Each of two spring balancers on a heavy arm pulls on a fixed pivot beside the shoulder motor, and this part carries that pivot; 300 are needed a year. From the shoulder axis, with y up and heights measured from the motor flange's face, the balancer's eye (64 mm across, 27.6 wide) turns on a 30 mm pin at y = 195 and height 24, and the flange offers five M12 threads at y = 123, 24 mm apart, and two 10 mm dowels at x = ±67, y = 121, of which the one at +67 is a diamond that bears only up and down, on lands 2 mm wide. The pull reaches 16.2 kN and swings from upright to nearly level on either side, the motor fills the space up to y = 95, and a small plate that locks the pin needs an M6 thread 40 mm below it. The balancer's eye runs into a web 24 mm thick, 56 wide at the pin and 140 wide at 193 mm from it; when the arm overruns into its buffer, this web swings on to 6° below level and the pull rises to 17.8 kN.

In an overrun a nearly level pull of 17.8 kN acts 72 mm above the screws and twists the part with 1.28 kNm. The two dowels, 134 mm apart, could not take that twist alone: it would put 9.6 kN on each, and the diamond's land, 2 mm wide and 12 long, would press on the S355 with 400 MPa, where plate this thick yields at 335. The five M12 screws hold both pull and twist by friction, with 73 × 0.15 = 11 kN each. The pull takes 3.6 kN of that, which leaves √(11² − 3.6²) = 10.4 kN a screw against the twist, or 10.4 × 2 × (24 + 48) mm = 1.50 kNm.

The part is a 60 mm block of S355, flame-cut to a blunt triangle that narrows toward the pin, then milled and drilled. Its lower edge is at y = 106, 11 mm clear of the motor.

A slot 28 mm wide makes the fork and leaves 0.2 mm on each side of the eye. Because the balancer stands only 24 mm from the flange, the cheeks are unequal: 10 mm behind and 22 in front. The thicker one takes the M6 thread.

The slot is cut down to y = 138, so that the balancer's web stays clear when it swings low. The screw heads sit in 11 mm counterbores.

CAD program (CadQuery, mm):

```python
"""Balancer anchor."""

import cadquery as cq

LEAD_IN = 0.8
CHEEK_OUT = 300
MOTOR_FLANGE_T = 34
BALANCER_Y, ANCHOR_Z, ANCHOR_T, ANCHOR_SLOT = 358, 195, 60, 28
ROD_D = 30

ANCHOR_SCREWS = [(24 * k, 123) for k in range(-2, 3)]
ANCHOR_DOWELS = [(-67, 121), (67, 121)]
ANCHOR_OUTLINE = [(-78, 106), (78, 106), (78, 136), (0, ANCHOR_Z + 58), (-78, 136)]
ANCHOR_MID = BALANCER_Y - CHEEK_OUT - MOTOR_FLANGE_T
ANCHOR_KEEPER_ARM = 40

casting = (
    cq.Workplane("XY")
    .polyline(ANCHOR_OUTLINE)
    .close()
    .extrude(ANCHOR_T)
    .edges("|Z").edges(">>Y[1]").fillet(12)
    .edges("|Z and <Y").fillet(8)
    .edges("|Z and >Y").fillet(32)
)

# Rod bore with its lead-in, and the clearance holes for the M12 anchor screws
piece = (
    casting.faces(">Z")
    .workplane(origin=(0, 0, ANCHOR_T))
    .pushPoints([(0, ANCHOR_Z)])
    .hole(ROD_D)
    .edges(cq.selectors.NearestToPointSelector((0, ANCHOR_Z, 0)))
    .chamfer(LEAD_IN)
    .faces(">Z")
    .workplane(origin=(0, 0, ANCHOR_T))
    .pushPoints(ANCHOR_SCREWS)
    .cboreHole(13.5, 20, 11)
)

# M6 tapped hole for the keeper's arm
keeper_tap = (
    cq.Workplane("XZ")
    .polyline([(0, 0), (3, 0), (3, -13), (2.5, -13), (2.5, -15), (0, -16.5)])
    .close()
    .revolve(360, (0, 0, 0), (0, 1, 0))
    .translate((0, ANCHOR_Z - ANCHOR_KEEPER_ARM, ANCHOR_T))
)
piece = piece.cut(keeper_tap)

# Reamed dowel holes in the underside
dowel_hole = (
    cq.Workplane("XZ")
    .polyline([(0, 0), (5, 0), (5, 13), (0, 16)])
    .close()
    .revolve(360, (0, 0, 0), (0, 1, 0))
)
for x, y in ANCHOR_DOWELS:
    piece = piece.cut(dowel_hole.translate((x, y, 0)))

slot = cq.Workplane("XY", origin=(0, 150, ANCHOR_MID)).box(
    190, 79, ANCHOR_SLOT, centered=(True, False, True)
)
# clears the balancer's web when it swings below level
relief = cq.Workplane("XY", origin=(0, 138, ANCHOR_MID)).box(
    190, 13, ANCHOR_SLOT - 1, centered=(True, False, True)
)

result = piece.cut(slot).cut(relief)
```
